An evaporator in a chiller runs as cold as -15 °C with its back 8 mm from the painted rear panel, which must not sweat in a 30 °C room. The evaporator's back is 78 x 213 mm with 16 mm corner radii; from its centre, seen from outside, two 16 mm bosses reach the panel 50 mm above and below, and a 27 mm drain boss stands 22 mm to the left and 89.5 mm below. This part fills the gap and goes on before the panel; 2,000 a year.

Air in the gap would carry moisture to the cold metal, so the part fills it wherever it can. Closed-cell foam does this without soaking up water. At 15 mm it spans the gap that the evaporator's new mounts need, and the heat leak through the foam is about 0.0166 m² x 45 K x 0.036 / 0.015 = 1.8 W. The two mounts add some 1 W.

The outline follows the evaporator, 78 x 213 mm with 16 mm corners. Two 21 mm holes clear the mounts, rubber buffers 20 mm across, by 0.5 mm all round, and locate the foam while its glue takes hold.

The drain boss is so near the corner that a round hole would leave a strip of only 3 mm beside it, which would tear. The whole corner is cut away instead, to within 0.5 mm of the boss on its two inner sides. The cold metal left bare there may still sweat. A steel-rule die cuts everything in one stroke.

With the two 16 mm bosses the panel would sweat round them, whatever the foam. Each is stainless steel and passes 15 x 0.000201 / 0.008 = 0.38 W/K, while the 1.21 mm steel panel round it gathers only about 0.16 W/K from the room. The panel there would stand near -15 + 45 x 0.16 / 0.54 = -2 °C, and air at 30 °C and 50% humidity sheds water below 18 °C.

So the evaporator's designer is asked for rubber buffers 20 mm across and 15 mm long in place of the bosses, with a separate M6 thread at each end: a socket on a 5 mm stud of the evaporator, and a stud through the panel. Even with only 5 mm of rubber between its threads, a buffer passes 0.2 x 0.000314 / 0.005 = 0.013 W/K, which leaves the panel at -15 + 45 x 0.16 / 0.173 = 27 °C. The foam's 1.8 W, spread over sheet that gathers some 0.5 W/K, takes off 4 K more. At about 23 °C the panel stays dry there.

The gap grows from 8 to 15 mm, and the foam with it. The evaporator's drain boss must get 7 mm longer, and its front ports 7 mm shorter, so that hoses and pipes stay where they are. The rear panel's designer is asked for 7 mm holes in place of 9 mm, to suit the M6 studs, which also take M6 dome nuts and lock washers in place of M8. The foam must not be made before these changes are settled, as it doesn't fit the present 8 mm gap.

The model, in CadQuery:

```python
"""Back insulation."""

import cadquery as cq

T = 1.21
EVAP, EVAP_SIZE, EVAP_R = (69, T + 15, 415.5), (78, 50, 213), 16  # plate pack, on rubber buffers 20 across and 15 long
EVAP_PORT = (22, 89.5)
EVAP_STUDS = 100


def pad(width, length, z0, z1, r, centre=(0, 0)):
    return (
        cq.Workplane("XY", origin=(*centre, z0))
        .rect(width, length)
        .extrude(z1 - z0)
        .edges("|Z")
        .fillet(r)
    )


foam = (
    pad(EVAP_SIZE[0], EVAP_SIZE[2], 0, EVAP[1] - T, EVAP_R)
    .faces(">Z")
    .workplane(origin=(0, 0, 0))
    .pushPoints([(0, s * EVAP_STUDS / 2) for s in (-1, 1)])
    .hole(21)  # round the buffers
    .cut(pad(40, 40, 0, 20, 3, (-EVAP_PORT[0] - 6, -EVAP_PORT[1] - 6)))
)

result = foam
```
